- Soft end stop inside an electric cylinder, touched only when the rod is homed at low speed.
- Seat: a round recess, 73 mm in diameter and 8 deep. Its floor is the datum. The stop is glued in.
- A 55 mm rod slides through the middle; the stop must not touch it while unloaded.
- The moving part meets the stop with a flat ring face, 55 to 72 mm in diameter. At the end of the working stroke that face is 12 mm from the floor; the stop must stay clear of it there.
- Metal meets metal when the face is 7.5 mm from the floor.
- Grease and oil mist, -20 to +50 °C.
- 2,000 a year.

Rubber hardly changes its volume, so a stop that fills its recess would be nearly as hard as metal. The ring needs somewhere to go.

It is 10 mm thick: 2 mm proud of the recess and 2 mm short of the working stroke. Before metal meets metal it is squeezed by 2.5 mm, which displaces 1,263 mm² × 2.5 = 3,160 mm³. With a bore of 61 there are about 4,100 mm³ free between ring and rod at that point, so the rubber can bulge inward without being trapped. The outside is 73, to fill the recess and stay centred.

NBR stands grease and oil. A plain ring with square ends can be cut from extruded tube, so it needs no mould.

The part in CadQuery (millimetres):

```python
"""Front bumper."""

import cadquery as cq

BUMPER_T = 10
FRONT_BUMPER = (73, 61)  # outside, bore: it has room to bulge until metal meets metal


def plain_ring(outside, inside, length):
    return cq.Workplane("XY").circle(outside / 2).circle(inside / 2).extrude(length)


result = plain_ring(*FRONT_BUMPER, BUMPER_T)
```
